- Joins the front and rear frames of a spraying drone, one on each side of the tank.
- Datum: the beam's centre line; y aft along it, z up across it.
- Front frame, on the inner face: M6 at (y, z) = (-302, -16.5), (-288, ±16.5), (-273, -16.5); 8 mm dowels at (-260, -16.5), (-301, 16.5).
- Rear frame: M6 at (191, 16.5), (177, ±16.5), (162, 16.5); dowels at (149, 16.5), (190, -16.5).
- M4 screws: battery rail inside at (115, 16.5), (97, -16.5), (118, -16.5). Arm holders outside at (-199, -16.5), (-145, 16.5), (33, 16.5), (58, -16.5). Load cell on top at y = -28 and -16; hose fitting below at y = 38 and 62.
- Cables run from frame to frame, protected, in a clear 20 x 20 mm.
- Bending, upright: 330 N m at the middle, 250 N m at the rear joint.
- 80,000 a year.

A constant section with cables inside it is an extrusion, so I saw 511 mm lengths of 6063-T6. The section is 50 x 25 mm, with a 22 x 20.4 mm duct in the middle and a hollow cell above and below it. That puts the metal far from the centre line. At the M4 holes, which weaken one side and shift the neutral axis by 1.2 mm, the modulus is about 5,900 mm³, so 330 N m gives some 56 MPa.

The side walls are 4.5 mm thick at the cells, enough for M4 threads. The M6 screws pass right through both walls.

The 8 mm dowels lie 53 mm apart at each end and share 250 N m as 4.8 kN each. Their holes are first drilled 7.8 mm; the model shows them finished. Once the frame is screwed on in a jig, a stepped reamer goes through beam and frame together and leaves 8.02 mm in the beam, where the dowels slide in, and 7.97 mm in the frame, which grips them; reamed apart, they would not line up closely enough for two dowels.

Both side faces get the same M4 holes, so one part serves left and right. Four holes are tapped for each arm holder, of which it uses two.

The model, in FreeCAD:

```python
"""Side beam."""

import math
import FreeCAD as App
import Part
from FreeCAD import Vector

CLEAR = {3: 3.4, 4: 4.5, 5: 5.5, 6: 6.4}
FRONT = dict(pod=(882, -714, 574), sweep=-26.5, rise=6, length=756, lean=11, fold=112)
REAR = dict(pod=(793, 714, 549), sweep=37, rise=-2.3, length=742, lean=12, fold=122)
PIN_Y = 22
BEAM_X, BEAM_Z, BEAM_SLOPE, BEAM_W, BEAM_H, BEAM_ROW, BEAM_ENDS = 167.5, 546, 12.2, 25, 50, 16.5, (-311, 200)
BEAM_BOLTS = [(y + way * along, -way * row * BEAM_ROW) for y, way in zip(BEAM_ENDS, (1, -1)) for along, row in ((9, 1), (23, 1), (38, 1), (23, -1))]
BEAM_DOWELS = [(y + way * along, -way * row * BEAM_ROW) for y, way in zip(BEAM_ENDS, (1, -1)) for along, row in ((51, 1), (10, -1))]
DOWEL_D = 8
DUCT = (22, 20.4)
BEAM_CELL = (8, 16)
CELL_ROW = 16.8
HOLDER_Y = {"front": -178, "rear": 60}
RAIL_SCREWS = [(115, BEAM_ROW), (97, -BEAM_ROW), (118, -BEAM_ROW)]
CELL_Y = 28
CELL_SCREWS = (-56, -44)
ELBOW_AT = (24, 50, -38)
ELBOW_SCREW = 12

X = Vector(1, 0, 0)
Z = Vector(0, 0, 1)


def hole(at, along, d, depth):
    """A cutter that starts 1 mm outside the face."""
    return Part.makeCylinder(d / 2, depth + 1, at - along, along)


def holder_axis(end):
    """Where the folded tube lies in its holder: a point and a direction, in the beam's coordinates."""
    size = FRONT if end == "front" else REAR
    sweep, rise, lean = (math.radians(size[key]) for key in ("sweep", "rise", "lean"))
    out = Vector(math.cos(rise) * math.cos(sweep), math.cos(rise) * math.sin(sweep), math.sin(rise))
    inward = Vector(0, math.cos(lean), -math.sin(lean)) * (1 if end == "front" else -1)
    hinge = Vector(*size["pod"]) - out * size["length"]
    pin = out.cross(inward)
    pin.normalize()
    fork = hinge + pin.cross(out) * PIN_Y

    fold = App.Rotation(pin, size["fold"])
    root = fork + fold.multVec(hinge - fork)
    way = fold.multVec(out)
    origin = root + way * ((HOLDER_Y[end] - root.y) / way.y)
    along = inward * (1 if end == "rear" else -1)

    slope = App.Rotation(X, -BEAM_SLOPE)
    return slope.multVec(origin - Vector(BEAM_X, 0, BEAM_Z)), slope.multVec(along)


def holder_screws(end):
    """On the beam's outer face: along it, and across."""
    origin, along = holder_axis(end)
    row = BEAM_ROW if end == "rear" else -BEAM_ROW
    middle = lambda z: origin.y - (z - origin.z) * along.z / along.y
    return [(round(middle(row)) - 20, row), (round(middle(-row)) + 20, -row), (round(middle(row)) + 20, row), (round(middle(-row)) - 20, -row)]


def rounded_bar(height, width, r, z=0):
    """A bar over the beam's length, its long edges rounded."""
    length = BEAM_ENDS[1] - BEAM_ENDS[0]
    bar = Part.makeBox(width, length, height, Vector(-width / 2, BEAM_ENDS[0], z - height / 2))
    return bar.makeFillet(r, [e for e in bar.Edges if abs(e.Length - length) < 0.001])


# A duct for the cables between two cells for the screws
beam = rounded_bar(BEAM_H, BEAM_W, 3)
beam = beam.cut([rounded_bar(*DUCT, 3), *(rounded_bar(*BEAM_CELL, 1, z) for z in (CELL_ROW, -CELL_ROW))])

# The tapped holes open into the cells
side_screws = holder_screws("front") + holder_screws("rear") + RAIL_SCREWS
holes = [hole(Vector(BEAM_W / 2, y, z), -X, CLEAR[6], BEAM_W + 1) for y, z in BEAM_BOLTS]
holes += [hole(Vector(BEAM_W / 2, y, z), -X, DOWEL_D + 0.02, BEAM_W + 2) for y, z in BEAM_DOWELS]
holes += [hole(Vector(s * BEAM_W / 2, y, z), X * -s, 4, 6.5) for s in (1, -1) for y, z in side_screws]
holes += [hole(Vector(0, CELL_Y + y, BEAM_H / 2), -Z, 4, 5.5) for y in CELL_SCREWS]
holes += [hole(Vector(0, ELBOW_AT[1] + s * ELBOW_SCREW, -BEAM_H / 2), Z, 4, 5.5) for s in (1, -1)]

result = beam.cut(holes).removeSplitter()
Part.show(result)
```
